Suction cups on a sheet lifter must slide along their cross arms and lock by hand, to suit each customer's sheets. This part rides on the arm and carries one cup.

- Arm: 50 mm square tube, corner radius 6 mm, painted.
- The cup hangs from a 12 mm plate, 56 mm wide, welded under this part. The cup's axis is 55 mm to one side of the arm's.
- An M10 screw, with a hand knob on eight of the twelve, presses on top of the arm. It runs in a weld nut, 17 mm across flats, with a centring collar of 12.4 mm.
- The outer ones have 240 mm of free arm and must shift by 150 mm.
- One of the twelve also carries a light switch plate on the cup's side.
- Load: up to 1530 N down at the cup.
- 720 a year.

Square tube already has the shape of a slider. S235 tube of 60 x 60 x 4 mm leaves 52 mm inside, 1 mm of play on each side of the arm for paint and sliding. The tube's own seam leaves a bead inside that can stand higher than that, so the bead must be ground flush before painting. A length of 70 mm lets the outer ones travel 170 mm.

The only machined feature is a 12.5 mm hole in the roof for the nut's collar. It sits 10 mm off centre, toward the cup. The cup tries to tip the sleeve about the arm's far lower edge, 19 mm from the middle. With the offset the screw has to bear 1530 × 74/29 = 3.9 kN; on the centre line it would be 6 kN.

That force settles the wall. Taking the roof as held along both sides, it sees about 160 MPa at 4 mm. At 3 mm it would be 285 MPa, past the steel's 235.

The part in CadQuery (millimetres):

```python
"""Sleeve."""

import cadquery as cq

SLEEVE = 60
SLEEVE_WALL = 4
SLEEVE_R = 8
SLEEVE_L = 70
CLAMP_OUT = 10  # the screw sits toward the cup (+X), which lowers the force that it has to bear
WELD_NUT_HOLE = 12.5


def rounded_bar(w, h, r):
    return cq.Workplane("XY").box(w, SLEEVE_L, h).edges("|Y").fillet(r)


bore = SLEEVE - 2 * SLEEVE_WALL
weld_nut_hole = cq.Workplane("XY").center(CLAMP_OUT, 0).circle(WELD_NUT_HOLE / 2).extrude(SLEEVE)

sleeve = (
    rounded_bar(SLEEVE, SLEEVE, SLEEVE_R)
    .cut(rounded_bar(bore, bore, SLEEVE_R - SLEEVE_WALL))
    .cut(weld_nut_hole)
)

result = sleeve
```
